Design the cover for the outer side of a wet tile saw's blade, below the table. It catches spray, keeps hands away, and comes off at every blade change.

Datum: the shaft's axis and the blade's plane. The blade is 180 mm across, 2.2 mm thick at the rim, and dips into water; the shaft ends 22 mm in front. A flat plate 10 mm behind the blade closes the back, with M5 threads at (±96, -44). The table, its underside 54.5 mm above the axis when level, tilts down over the cover by up to 45 degrees, about a line 42 mm up and 2.5 mm in front. To the right, beyond 87 mm and above 30 mm, a bracket reaches forward to 4 mm behind the blade's plane and holds a 1.5 mm knife in that plane. The water tray slides out forward, and a gap in its back rim passes under the cover: centred below the axis, the gap is 84 mm wide at its bottom, 93.5 mm below the axis, and widens to 136 mm at the rim's top, 77 mm below the axis. Quantity: 20,000 yearly.

Constant water, grit and frequent handling suit polypropylene, injection moulded with 2 mm walls and 2 degrees of draft, and parted at the rim.

The shell has a 98 mm radius, which leaves over 5 mm round the blade, and is 38 mm deep, so its inner face stays 4 mm clear of the shaft's end. Below, it is cut off at 91 mm and left open: water gets in, and the tray passes underneath.

The tilting table shapes the top. From halfway out, the roof slopes at 45 degrees, parallel to the fully tilted table and about 6 mm from it. Only the 16 mm next to the back plate is open, for the blade to rise through.

A notch 14 mm deep at the upper right lets knife and bracket pass. Two ears, 2.5 mm thick, take the M5 screws from the front, so the cover comes straight forward off the blade once they are out.

The model, in FreeCAD:

```python
"""Lower guard. Shell over the blade's outer face, open below to let the water in.
The shaft's axis is z, pointing forward, and y is up; z = 0 is the back plate's face, 10 mm behind the blade's plane."""

from math import radians, tan
import FreeCAD as App
import Part
from FreeCAD import Vector

CLEAR = {4: 4.5, 5: 5.5, 6: 6.6}  # ISO 273 clearance holes
GUARD_R = 98
GUARD_DEPTH = 38
GUARD_UP = 46
GUARD_DOWN = 91
GUARD_WALL = 2
GUARD_LIP, GUARD_NOTCH, GUARD_NOTCH_DEPTH = 18, (74, 26), 14  # the knife passes through the notch
GUARD_EARS = [(-96, -44), (96, -44)]
GUARD_EAR_T = 2.5


def guard_shell(inset):
    """Outer body of the lower guard, or with an inset the room in it."""
    r, depth, past = GUARD_R - inset, GUARD_DEPTH - inset, 5 * inset
    shoulder = GUARD_UP - (GUARD_DEPTH - GUARD_LIP) - 0.4 * inset
    lip = GUARD_DEPTH - GUARD_LIP - 1 + past
    body = Part.makeCone(r, r - depth * tan(radians(2)), depth)
    body.rotate(Vector(0, 0, 0), Vector(0, 0, 1), 90)  # the seam goes to the top, where the profile trims it off
    rim = [e for e in body.Edges if e.BoundBox.ZMin > depth - 0.1]
    body = body.makeFillet(4 - inset, rim)

    points = [(-GUARD_DOWN - past, 0), (GUARD_UP + past, 0), (shoulder + lip, depth - lip), (shoulder, depth),
              (2 - GUARD_DOWN - past, depth)]
    side = GUARD_R + 1
    outline = Part.makePolygon([Vector(-side, y, z) for y, z in points + points[:1]])
    profile = Part.Face(outline).extrude(Vector(2 * side, 0, 0))
    return body.common(profile)


def guard_ears():
    ears = []
    for x, y in GUARD_EARS:
        outer = Vector(x, y, 0)
        inner = outer * 0.7
        along = Vector(x, y, 0).normalize() * 8
        across = Vector(-along.y, along.x, 0)
        slot = Part.Wire([
            Part.LineSegment(inner - across, outer - across).toShape(),
            Part.Arc(outer - across, outer + along, outer + across).toShape(),
            Part.LineSegment(outer + across, inner + across).toShape(),
            Part.Arc(inner + across, inner - along, inner - across).toShape(),
        ])
        ears.append(Part.Face(slot).extrude(Vector(0, 0, GUARD_EAR_T)))
    return ears


notch = Part.makeBox(GUARD_R, GUARD_R, GUARD_NOTCH_DEPTH, Vector(*GUARD_NOTCH, 0))
ear_holes = [Part.makeCylinder(CLEAR[5] / 2, GUARD_EAR_T, Vector(x, y, 0)) for x, y in GUARD_EARS]

result = (
    guard_shell(0)
    .multiFuse(guard_ears())
    .cut(guard_shell(GUARD_WALL))
    .cut(notch)
    .cut(ear_holes)
    .removeSplitter()
)
Part.show(result)
```
